- A rocker on a wheeled robot that shares the load between a driven wheel and a castor.
- Datum: the wheel's axle, y toward the castor, z up.
- Gear motor at the axle: Ø90 pilot, six M6 on Ø104, flange Ø118. It sits on the outer face, and one arm serves each side of the robot with y the same way.
- Pivot at y = 130, z = 35: two bushes of Ø14 with 1 mm flanges, in a fork 26.4 wide.
- Castor pad under the tail, top at z = 21, with M8 threads at y = 279 and 310.
- Stops: the floor plate's top is at z = 6.35, with edges at y = 74 and 257.8. The arm must land on them at 6.5° each way.
- Wheel load: up to 300 N standing, three times that over thresholds, 64 mm outboard of the arm's middle.
- Wet floors. 100 a year.

One flat plate can hold axle, pivot and castor in line, so I mill the arm from 24 mm 6061-T6. Gear bore and pivot bore are cut in one set-up, which keeps wheel and pivot parallel. With the bush flanges the arm fills 26 of the fork's 26.4 mm.

The motor's M6 threads go right through. Either face can take the motor, so one part serves both sides.

A ring of Ø124 surrounds the gear bore. From it a bar, 28 deep at the pivot, runs on to the castor. At the pivot bore its section modulus is 2,740 mm³. A threshold gives 900 × 0.13 = 117 N m there, or 43 MPa in bending. The wheel's offset also twists the bar by 900 × 0.064 = 58 N m, about 16 MPa of shear in the full section.

The underside makes the stops. Near the wheel it lies 22.1 below the pivot and along the tail 14 below. Each face then meets its edge of the floor plate at 6.5°, with no extra parts. The castor's M8 screws drop through the tail from above.

The part in CadQuery (millimetres):

```python
"""Swing arm, drawn flat: x runs toward the castor and y up, where the brief has y and z. z runs along the axle, from the middle of the plate."""

import math
import cadquery as cq

LEAD_IN, EDGE_BREAK = 0.5, 0.5
FLOOR_Z = 100
FLOOR = 6.35
FLOOR_TOP = FLOOR_Z + FLOOR
WHEEL_D = 200
GEAR_D = 90
GEAR_CIRCLE = 104
SWING_THICK = 24
SWING_BOSS = 62
SWING_TRAVEL = 6.5
PIVOT_Y = 130
PIVOT_Z = 35
PIVOT_BUSH_D = 14
PIVOT_EYE = 14
HEEL_Y = 85
TAIL_Y = 319
PAD_SCREW_Y = (279, 310)

PIVOT_HEIGHT = WHEEL_D / 2 + PIVOT_Z - FLOOR_TOP
WELL_Y = SWING_BOSS + 12
HEEL = round(PIVOT_HEIGHT * math.cos(math.radians(SWING_TRAVEL)) - (PIVOT_Y - WELL_Y) * math.sin(math.radians(SWING_TRAVEL)), 2)


def swing_arm_outline():
    bottom, top = PIVOT_Z - HEEL, PIVOT_Z + PIVOT_EYE
    start = (math.sqrt(SWING_BOSS**2 - bottom**2), bottom)
    return (
        cq.Workplane("XY", origin=(0, 0, -SWING_THICK / 2))
        .moveTo(*start)
        .lineTo(HEEL_Y, bottom)
        .lineTo(HEEL_Y + 20, PIVOT_Z - PIVOT_EYE)
        .lineTo(TAIL_Y, PIVOT_Z - PIVOT_EYE)
        .lineTo(TAIL_Y, top)
        .lineTo(math.sqrt(SWING_BOSS**2 - top**2), top)
        .threePointArc((-SWING_BOSS, 0), start)
        .close()
    )


def make_swing_arm():
    """A rocker that shares its pivot's load between a driven wheel and a castor. Either face takes the motor, so both sides pivot on one line."""
    tail_screws = (
        cq.Workplane("XZ", origin=(0, PIVOT_Z + PIVOT_EYE, 0))
        .pushPoints([(y, 0) for y in PAD_SCREW_Y])
        .circle(9 / 2)
        .extrude(2 * PIVOT_EYE)
    )
    return (
        swing_arm_outline()
        .extrude(SWING_THICK)
        .edges("|Z")
        .filter(lambda e: e.Center().x < SWING_BOSS and e.Center().y > 1 or HEEL_Y + 1 < e.Center().x < PIVOT_Y)
        .fillet(8.5)
        .faces("|Z")
        .edges()
        .chamfer(EDGE_BREAK)
        .faces(">Z")
        .workplane(origin=(0, 0, 0))
        .pushPoints([(0, 0)])
        .hole(GEAR_D)
        .polarArray(GEAR_CIRCLE / 2, 0, 360, 6)
        .hole(6)
        .pushPoints([(PIVOT_Y, PIVOT_Z)])
        .hole(PIVOT_BUSH_D)
        .cut(tail_screws)
        .edges("%CIRCLE")
        .filter(lambda e: round(2 * e.radius(), 2) in (GEAR_D, PIVOT_BUSH_D))
        .chamfer(LEAD_IN)
    )


result = make_swing_arm()
```
